Close the open end of the forearm's wrist housing, and give two small things a place on the outside. The housing's end face is zero, outward positive.

The housing is 92 mm outside and 84 mm inside. Three lugs with M3 threads, 9 mm across and flush with the face, sit on a 79 mm circle at 0°, 120° and 240°. Plugs and leads of the joint's driver board stand out to 12.5 mm.

Outside, in the middle, goes a USB repeater of 20 × 44 × 10 mm. Its two M3 threads, 28 mm apart, lie on the line through 90° and are screwed from within. A cable clip with an M4 screw goes 19 mm from the middle, toward 180°, and takes the lead's pull.

Damp air, drips, no other load. Fifty a year.

A light cap with screw columns and a boss, fifty times a year, is cheapest to start as a print: no mould to wait for. Sintered PA12 is tough enough, and paint closes its surface.

It is 20 mm tall with a 2.4 mm end wall, so there are 17.6 mm inside, 5 mm more than the plugs need. The side wall is 3.4 mm. The outer edge is rounded by 8 mm.

The three screws stand in 10 mm columns. Their heads are sunk 16 mm, leaving 4 mm of plastic under each, so ordinary short M3 screws reach the lugs.

The repeater's screws pass through the end wall in 3.4 mm holes. The clip needs a metal thread, as its screw is undone at service. A 4 mm heat-set insert would go right through the 2.4 mm wall, so a boss, 11 mm across and 5 mm high, gives it depth, and its hole stays blind against drips.

CAD program (CadQuery, mm):

```python
"""Forearm cap. The housing's end face lies at z = -48 here, and outward is -z; 0° is +x."""

import cadquery as cq

CLEAR = {2: 2.4, 2.5: 2.9, 3: 3.4, 4: 4.5, 5: 5.5, 6: 6.6, 8: 9, 10: 11}
SINK = {2.5: 5, 3: 6.5, 4: 8, 5: 9.5, 6: 11, 8: 15}  # counterbores for cap screws
INSERT = (5, 4)  # M4 heat-set insert: diameter, length
REAR_FACE = 48
REAR_LUG_D = 9
REAR_CIRCLE = 79
END_CAP_H = 20
SHELL_T = 2.4
REPEATER_SCREWS = 28
CAP_CLIP_X = -19
CAP_CLIP_BOSS = (11, 5)
RADIUS = 46


def end_cap(radius, height):
    outside = -REAR_FACE - height
    lugs = (
        cq.Workplane("XY", origin=(0, 0, outside))
        .polarArray(REAR_CIRCLE / 2, 0, 360, 3)
        .circle((REAR_LUG_D + 1) / 2)
        .extrude(height)
    )
    room = (
        cq.Workplane("XY", origin=(0, 0, outside + SHELL_T))
        .circle(radius - SHELL_T - 1)
        .extrude(height - SHELL_T)
        .faces("<Z").edges().fillet(5)
        .cut(lugs)
    )
    return (
        cq.Workplane("XY", origin=(0, 0, outside))
        .circle(radius)
        .extrude(height)
        .faces("<Z").edges().fillet(8)
        .cut(room)
        .faces("<Z").workplane(origin=(0, 0, 0))
        .polarArray(REAR_CIRCLE / 2, 0, 360, 3)
        .cboreHole(CLEAR[3], SINK[3], height - 4, depth=height)
    )


cap = (
    end_cap(RADIUS, END_CAP_H)
    .faces("<Z").workplane(origin=(0, 0, 0))
    .pushPoints([(0, REPEATER_SCREWS / 2), (0, -REPEATER_SCREWS / 2)])
    .hole(CLEAR[3], SHELL_T)
    .faces("<Z").workplane(origin=(CAP_CLIP_X, 0, 0))
    .circle(CAP_CLIP_BOSS[0] / 2)
    .extrude(CAP_CLIP_BOSS[1])
    .faces("<Z").workplane(origin=(CAP_CLIP_X, 0, 0))
    .hole(INSERT[0], INSERT[1] + 1.5 + 1 - 1)
)

result = cap
```
